The deck of our pallet truck needs a panel between the tiller and the mast. It covers the roof there and finishes flush with its neighbours.

Datum: the truck's centreline for x, and y rearward from the front face of its skirt, which lies 100 mm behind the bumper's front. The roof is flat, 6 mm thick, and the deck's surface is to lie 3 mm above it. The tiller's plate ends at y 221.5, the lids on either side begin at x ±181 and run on behind the panel from y 330, outside x ±120, and the mast's foot begins at y 331. Leave about 1 mm to the plates, so that coated edges don't touch.

The roof has M5 threads at x ±160, y 315. The battery isolator passes through roof and panel at x −156, y 238; it has an M22 bush in a 22.3 mm hole and is clamped by a nut on top.

People lean on the deck and put tools on it. 200 a year.

The roof supports the panel over its whole area, so it carries nothing in bending. What matters is a flush, even surface. A flat plate of 3 mm S235 gives exactly the height that the deck asks for, and laser cutting gives the outline and holes in one step. It is powder coated like its neighbours.

The panel measures 360 × 106.5 mm. That leaves a 1 mm seam to the tiller's plate and to both lids, and 2 mm to the mast's foot. The two rear corners are rounded to 2 mm.

Two 5.5 mm holes take M5 screws into the roof near the rear edge. At the front left the isolator's nut clamps panel and roof together through the 22.3 mm hole, so no further screw is needed there. The front right corner simply lies on the roof.

The part in CadQuery (millimetres):

```python
"""Centre panel."""

import cadquery as cq

LID_T = 3
CENTRE_X = 180
CENTRE_Y = 329
CENTRE_SEAM = 222
CENTRE_SCREWS = [(160 * s, 315) for s in (-1, 1)]
CONTROL_HOLE = 22.3
ISOLATOR = (-156, 238)

front = CENTRE_SEAM + 0.5

panel = (
    cq.Workplane("XY", origin=(0, front, 0))
    .box(2 * CENTRE_X, CENTRE_Y - front, LID_T, centered=(True, False, False))
    .edges("|Z and >Y")
    .fillet(2)
    .faces(">Z")
    .workplane(origin=(0, 0, 0))
    .pushPoints(CENTRE_SCREWS)
    .hole(5.5)
    .pushPoints([ISOLATOR])
    .hole(CONTROL_HOLE)
)

result = panel
```
